We need an outer cover that clamps a crawler's nylon drive wheel to its hub, 60 a year. It lies on the wheel's flat web, at the bottom of a round recess 102 mm wide and 22 mm deep. Datum is the wheel's axis. Four M8 cap screws on a 56 mm circle pass through it and through steel sleeves, 12 mm outside and 8.5 mm inside, which end flush with the web. The web's bore is 40 mm, and behind it lie the drive shaft's end screw and the hub, which should stay clean. When the machine skids round, the wheel is pushed outward with about 680 N at its track's tread, 133 mm from the axis. The cover sits in plain view, among wet grit, and comes off whenever a track is changed.

A plain disc does all of it. It is laser-cut from 304 plate and tumbled: it needs no coating, which repeated track changes would chip.

At 84 mm across it covers the sleeves with 8 mm to spare and stays 9 mm inside the recess's wall. It bears on about 3,800 mm² of nylon, so 680 N at the tread, which also tips the wheel, presses with about 2 MPa at the edge. The screws' clamp goes through the disc into the steel sleeves, and the nylon is held without being crushed.

The middle is left solid, which shuts the 40 mm bore against grit. Four 9 mm holes clear the M8 screws. The plate is 4 mm thick, and the 8 mm screw heads on it stay inside the recess.

The part in FreeCAD (millimetres):

```python
"""Hub cap."""

import math
import FreeCAD as App
import Part
from FreeCAD import Vector

CLEAR = {3: 3.4, 4: 4.5, 5: 5.5, 6: 6.6, 8: 9, 10: 10.5, 12: 13, 16: 16.5}
CAP_D, CAP_T, HUB_PCD = 84, 4, 56


def on_circle(d, count=4, start=45):
    return [(d / 2 * math.cos(math.radians(start + k * 360 / count)), d / 2 * math.sin(math.radians(start + k * 360 / count))) for k in range(count)]


cap = Part.makeCylinder(CAP_D / 2, CAP_T)
holes = [Part.makeCylinder(CLEAR[8] / 2, CAP_T + 2, Vector(x, y, -1)) for x, y in on_circle(HUB_PCD, start=0)]
cap = cap.cut(holes)

result = cap
Part.show(result)
```
